The rod leaves our 40 mm cylinder through this part, which has to guide it, seal it and keep dirt out.

Datum is the barrel's end face. Inward, the honed bore is plain behind a 1 mm lead-in at 45°, and a 4 mm air hole is centred 11 mm in; it must stay open. Outward, a bolted cap has a recess 44 mm across and 11 mm deep, with a 17 mm hole in its floor for the rod. The cap has to seat on the barrel, and it takes its centre from your part. The rod is 15.96 mm across and 334 mm long, and carries thrust only.

Air pressure is up to 8 bar. Fitters renew the rod's wearing parts on site, so these should come out once the cap is off. 300 a year.

The rod's guide must be concentric with the barrel, so the gland centres directly in the honed bore with a 39.95 spigot. It reaches 8 in, 1 short of the air hole's edge. A groove, 36.9 at its root, squeezes a 2 mm O-ring by 22%.

Outside the barrel a 43.95 flange fills the cap's recess and centres the cap. The flange is 10.8 long in 11, and this 0.2 of play lets the cap close on the barrel. The air pushes the gland against the cap with 0.8 x 1056 = 844 N.

Inside, a seat of 20 x 10.5 takes a pressed bronze bush from the piston side. A recess of 24 x 7 takes a rod seal with wiper from the outside. The cap's smaller hole keeps the seal in, so it needs no circlip. A web of 1.5 parts the two.

Spigot, groove and bush seat are turned from 6061-T6 in one chucking, and the seal's recess in a second.

CAD program (FreeCAD, mm):

```python
"""Gland. z = 0 faces the piston. The cap centres on its flange and keeps it and the rod seal in."""

import FreeCAD as App
import Part
from FreeCAD import Vector

EDGE = 0.5  # broken edges and lead-ins
BORE_D = 40
SEAT_PLAY = 0.05  # of spigots in their seats
END_PLAY = 0.2  # of the gland, so that the cap seats on the barrel
RING_GROOVE_W = 2.65
RING_GROOVE_DEEP = 1.55
GLAND_IN, GLAND_FLANGE_D, GLAND_RECESS, GLAND_GROOVE_AT, ROD_WAY_D = 8, 44, 11, 2.5, 17
GLAND_L, GLAND_SPIGOT = GLAND_IN + GLAND_RECESS, GLAND_IN + END_PLAY
BUSH_D = 20
BUSH_L = 10.5
ROD_SEAL_D = 24
ROD_SEAL_L = 7
UP = Vector(0, 0, 1)
DOWN = Vector(0, 0, -1)


def drilled(shape, d, depth, start, way):
    return shape.cut(Part.makeCylinder(d / 2, depth, start, way))


def countersunk(shape, d, start, way, lead=EDGE):
    return shape.cut(Part.makeCone(d / 2 + lead, d / 2, lead, start, way))


def half_section(points):
    """The face of a turned piece, from (diameter, z) corners."""
    corners = [Vector(d / 2, 0, z) for d, z in points]
    return Part.Face(Part.makePolygon(corners + [corners[0]]))


def groove(outer, root, z, width):
    return [(outer, z), (root, z), (root, z + width), (outer, z + width)]


d, flange = BORE_D - SEAT_PLAY, GLAND_FLANGE_D - SEAT_PLAY
section = half_section([(0, 0), (d - 2 * EDGE, 0), (d, EDGE), *groove(d, BORE_D - 2 * RING_GROOVE_DEEP, GLAND_GROOVE_AT, RING_GROOVE_W), (d, GLAND_SPIGOT),
                        (flange, GLAND_SPIGOT), (flange, GLAND_L - EDGE), (flange - 2 * EDGE, GLAND_L), (0, GLAND_L)])
gland = section.revolve(Vector(0, 0, 0), UP, 360)

bottom = Vector(0, 0, 0)
gland = drilled(gland, ROD_WAY_D, GLAND_L, bottom, UP)
gland = drilled(gland, BUSH_D, BUSH_L, bottom, UP)
gland = countersunk(gland, BUSH_D, bottom, UP)

top = Vector(0, 0, GLAND_L)
gland = drilled(gland, ROD_SEAL_D, ROD_SEAL_L, top, DOWN)
gland = countersunk(gland, ROD_SEAL_D, top, DOWN)

result = gland.removeSplitter()
Part.show(result)
```
